This upper jaw of a wire stripper swings down 28° to cut the insulation against a fixed knife. Take x outward from the tool's centre line, y up from its main pivot, and z forward from the casting that the jaw lies on. The jaw turns on a 3.2 mm pin at (18.3, 52.7), with 4.2 mm free under the pin's head. A 3 mm thick lobe of 2.1 mm radius drives it from (15.5, 47.9). The fixed knife's edge is at (1.25, 53) and runs from z = 0 to 14; the raised jaw must clear it by 8 mm. A 2.4 mm spring lies in a pocket 2.9 mm wide and 2.7 mm deep, and must raise the jaw from a point 4.5 mm above the pin. The bite reaches 55 N, and 200,000 jaws are needed a year.

The jaw needs a hard edge and three levels: a plate, a tall nose and a spring peg. Sintered steel gives all three in one pressing along z. It is hardened to 54 HRC, and then only the knife is ground.

The plate is 4 mm thick, which leaves 0.2 mm of play under the pin's head. The nose rises to 14 mm, so its edge meets the whole fixed knife, and a 40° ramp carries its load into the plate. The knife is a wedge of about 39°.

The notch has a 2.2 mm radius for the 2.1 mm lobe and is slightly elongated, since the lobe's distance from the pin changes as the jaw swings. At 55 N the lobe pushes with 55 × 17 / 5.56 = 168 N. A wall of 1.45 mm remains between notch and pin hole.

The peg is 2.2 mm across and 2.5 mm long. Its chamfered end wedges the spring back as the jaw is laid on.

CAD program (CadQuery, mm):

```python
"""Cutting jaw."""

from math import atan2, cos, degrees, radians, sin
import cadquery as cq

FINE_PLAY = 0.1
END_PLAY = 0.2
JAW_PIVOT = (18.3, 52.7)
LOBE = (15.5, 47.9)
LOBE_R = 2.1
CARRIER_WALL = 3.5
SEAT_DEPTH = 2
JAW_T, HEAD_H = 4, 14
JAW_PLATE = [(19.6, 60.6, 0), (24.9, 54.2, 6), (23.7, 49.6, 5), (20.8, 44.2, 0.8), (17.4, 45.8, 0.3), (17.3, 47, 0), (15.5, 47.9, 0), (13.6, 48.4, 0),
             (10.6, 49.7, 0.8)]
THROAT = [(10.6, 62, 0)]
GUSSET, GUSSET_SLOPE = ((10, 60.3), -21), 40  # a ramp up to the nose: a point on its foot, and the foot's direction
NOSE_BACK = [(6, 66.6, 1), (14.3, 66.6, 13), (20, 60, 0.8), (19, 59.1, 0.6)]
UPPER_EDGE, UPPER_HEEL, UPPER_ROOT = (3.4, 61), (3.6, 62.3), (4.5, 62)  # both knives meet the slug with a steep face, so the pull draws them in
NOTCH_R, NOTCH_NEAR, NOTCH_FAR = 2.2, 5.3, 5.65  # the lobe's room, from the jaw's pivot
PEG_D, PEG_H, PEG_ARM, PEG_LEAD = 2.2, 2.5, 4.5, 0.6  # its point wedges the spring back as the jaw goes on
SMALL_TAIL = (2.4, CARRIER_WALL - SEAT_DEPTH, 3.6, 0.5, 1.5)
JAW_RIVET = (4.6, 1, 3.2, SEAT_DEPTH + JAW_T + END_PLAY, *SMALL_TAIL)


def step(point, length, angle):
    return point[0] + length * cos(radians(angle)), point[1] + length * sin(radians(angle))


def outline(corners):
    points = [cq.Vector(x, y, 0) for x, y, _ in corners]
    sketch = cq.Sketch().face(cq.Wire.makePolygon(points, close=True))
    for x, y, radius in corners:
        if radius:
            sketch = sketch.vertices(cq.selectors.NearestToPointSelector((x, y, 0))).fillet(radius).reset()
    return sketch


PEG = step(JAW_PIVOT, PEG_ARM, 90)
NOTCH_WAY = degrees(atan2(LOBE[1] - JAW_PIVOT[1], LOBE[0] - JAW_PIVOT[0]) - (NOTCH_R - LOBE_R) / NOTCH_FAR)  # the spring holds the tail on the lobe
bite = [(15.7, 59.1, 5), (*UPPER_ROOT, 0.4), (*UPPER_EDGE, 0), (*UPPER_HEEL, 0)]

plate = (
    cq.Workplane("XY")
    .placeSketch(outline(JAW_PLATE + THROAT))
    .extrude(HEAD_H)
    .moveTo(*step(JAW_PIVOT, (NOTCH_NEAR + NOTCH_FAR) / 2, NOTCH_WAY))
    .slot2D(NOTCH_FAR - NOTCH_NEAR + 2 * NOTCH_R, 2 * NOTCH_R, NOTCH_WAY)
    .cutBlind(HEAD_H)
    .moveTo(*JAW_PIVOT)
    .circle((JAW_RIVET[2] + FINE_PLAY) / 2)
    .cutBlind(HEAD_H)
)

foot, way = GUSSET
above_ramp = (
    cq.Workplane(cq.Plane(origin=(*foot, JAW_T), xDir=(*step((0, 0), 1, way + 90), 0), normal=(*step((0, 0), 1, way), 0)))
    .polyline([(-30, 0), (0, 0), step((0, 0), 30, GUSSET_SLOPE), (-30, 30)])
    .close()
    .extrude(30, both=True)
)

nose = cq.Workplane("XY").placeSketch(outline(NOSE_BACK + bite)).extrude(HEAD_H)

peg = (
    cq.Workplane("XY")
    .moveTo(*PEG)
    .circle(PEG_D / 2)
    .extrude(-PEG_H)
    .faces("<Z")
    .edges()
    .chamfer(PEG_LEAD)
)

result = plate.cut(above_ramp).union(nose).union(peg)
```
